One hand carries a 5 kg floor fan by this part, and snatching it up puts 100 N on it. It mounts on a steel plate on the back of the guard. Measured from the fan's centre, the plate has two M4 tapped holes, 62 mm to either side and 156 mm up, each in a collar 6.5 mm across and 1.6 mm high. A switch box stands between them, 46 mm to either side and up to 162 mm. The guard's back lies 2.5 mm below the plate's face; it is flat to 175 mm from the centre, then rounds away, by some 20 mm at 210 mm. Keep within the guard's 233 mm radius. 50,000 a year.

Fingers need room behind the grip, so it goes where the guard rounds away. The arch's centreline peaks at 216 mm. Straight in from the grip's inner edge, 209 mm up, the gap is 7 mm under the grip, plus 2.5, plus the guard's 20: about 30 mm. On the slant the guard comes nearer. It rounds away at a radius of 38 mm, so it passes that edge at √(34² + 47.5²) − 38 = 20 mm. That is too tight for a big hand, whose fingers are some 23 mm thick at the joint, and for any thick glove. The grip must stand 12 mm further off the plate, with HANDLE_FROM at 19 and HANDLE_TO at 32: then √(34² + 59.5²) − 38 = 31 mm stay free. The posts grow with it, and 50 N × 25.5 mm on about 140 mm³ at the foot of each makes only 9 MPa. Below the grip, 47 mm stay open above the switch box.

It is moulded in polypropylene, which is tough when knocked and comfortable to hold. The grip is 14 mm wide and 13 mm deep, with rounded outer edges. It is hollow toward the guard, with 2.5 mm walls and 2° of draft, so it cools evenly and leaves a plain two-part mould.

Taken as a beam between the screws, it sees at most 100 N × 124 mm / 4 = 3,100 Nmm on about 285 mm³, or 11 MPa, roughly a third of the material's yield.

Two posts reach down to the plate. Each has a recess for the collar and a deep well in which the screw's head sits out of the hand's way.

The model, in FreeCAD:

```python
"""Handle."""

import FreeCAD as App
import Part
from FreeCAD import Vector
from math import atan2, cos, degrees, hypot, pi, radians, sin, tan

DRAFT = 1
ROOT_R = 0.5
HANDLE_FOOT, HANDLE_KNEE, HANDLE_TOP = (62, 156), (52, 208), 216
HANDLE_FEET = [(side * HANDLE_FOOT[0], HANDLE_FOOT[1]) for side in (1, -1)]
HANDLE_W, HANDLE_FROM, HANDLE_TO, HANDLE_WALL = 14, 7, 20, 2.5
POST_D = 12.8
WELL_D = 8.6
WELL_SEAT = 7.6
CARRIER_T = 2.5
CARRIER_SCREW = 4
COLLAR_H = 1.6
COLLAR_D = CARRIER_SCREW + CARRIER_T
UP = Vector(0, 0, 1)


def screw_well(top):
    """Room in a post for a screw that is driven from behind, and for the carrier's collar."""
    collar = Part.makeCone(COLLAR_D / 2 + 0.5, COLLAR_D / 2 + 0.4, COLLAR_H + 0.4)
    screw = Part.makeCone(CARRIER_SCREW / 2 + 0.5, CARRIER_SCREW / 2 + 0.3, WELL_SEAT)
    head = Part.makeCone(
        WELL_D / 2,
        WELL_D / 2 + (top - WELL_SEAT) * tan(radians(DRAFT)),
        top - WELL_SEAT,
        Vector(0, 0, WELL_SEAT),
    )
    return collar.fuse(screw).fuse(head)


def polar(centre, radius, angle):
    return (centre[0] + radius * cos(angle), centre[1] + radius * sin(angle))


def handle_bow(width, height, round_r):
    """Drafted bar with rounded top edges, bent over the knees and the crown, with round ends."""
    (fx, fy), (kx, ky) = HANDLE_FOOT, HANDLE_KNEE
    peak = HANDLE_TOP + 4
    knee_r, crown_r = 16, 140

    # outward normals of the leg and of the brow, and the centres of the bends
    leg = atan2(fx - kx, ky - fy)
    brow = atan2(kx, peak - ky)
    bend = (brow - leg) / 2
    knee = polar((kx, ky), -knee_r / cos(bend), leg + bend)
    crown = (0, peak - crown_r / sin(brow))
    leg_length = hypot(fx - kx, ky - fy) - knee_r * tan(bend)
    brow_length = hypot(kx, peak - ky) - knee_r * tan(bend) - crown_r * tan(pi / 2 - brow)

    # rounding of the section's top corners
    draft = radians(DRAFT * 2)
    corner = (
        width / 2 - (height - round_r) * tan(draft) - round_r / cos(draft),
        height - round_r,
    )
    low = polar(corner, round_r, draft)
    mid = polar(corner, round_r, (draft + pi / 2) / 2)
    high = (corner[0], height)

    def line(*points):
        return Part.makePolygon([Vector(x, 0, z) for x, z in points])

    def arc(*points):
        return Part.Arc(*[Vector(x, 0, z) for x, z in points]).toShape()

    def across(wire, point, angle):
        """Face across the bow, with x outward and z up."""
        face = Part.Face(wire).rotated(Vector(0, 0, 0), UP, degrees(angle))
        return face.translated(Vector(point[0], point[1], HANDLE_FROM))

    def along(angle, length):
        return Vector(sin(angle) * length, -cos(angle) * length, 0)

    left_low, left_mid, left_high = [(-x, z) for x, z in (low, mid, high)]
    section = Part.Wire([
        line(left_low, (-width / 2, 0), (width / 2, 0), low),
        arc(low, mid, high),
        line(high, left_high),
        arc(left_high, left_mid, left_low),
    ])
    half_section = Part.Wire([
        line(high, (0, height), (0, 0), (width / 2, 0), low),
        arc(low, mid, high),
    ])

    foot_end = across(half_section, (fx, fy), leg - pi).revolve(Vector(fx, fy, 0), UP, 180)
    knee_face = across(section, polar(knee, knee_r, leg), leg)
    crown_face = across(section, polar(crown, crown_r, brow), brow)
    side = [
        knee_face.extrude(along(leg, leg_length)),
        foot_end,
        knee_face.revolve(Vector(knee[0], knee[1], 0), UP, degrees(brow - leg)),
        crown_face.extrude(along(brow, brow_length)),
    ]
    other_side = [piece.mirror(Vector(0, 0, 0), Vector(1, 0, 0)) for piece in side]
    top = crown_face.revolve(Vector(crown[0], crown[1], 0), UP, degrees(pi - 2 * brow))
    return top.multiFuse(side + other_side).removeSplitter()


handle = handle_bow(HANDLE_W, HANDLE_TO - HANDLE_FROM, 3)
hollow = handle_bow(
    HANDLE_W - 2 * HANDLE_WALL, HANDLE_TO - HANDLE_FROM - HANDLE_WALL, 2 * ROOT_R
)
handle = handle.cut(hollow)

post = Part.makeCone(POST_D / 2 - 0.4, POST_D / 2, HANDLE_TO - HANDLE_WALL)
well = screw_well(HANDLE_TO)
for x, y in HANDLE_FEET:
    handle = handle.fuse(post.translated(Vector(x, y, 0))).cut(well.translated(Vector(x, y, 0)))

result = handle.removeSplitter()
Part.show(result)
```
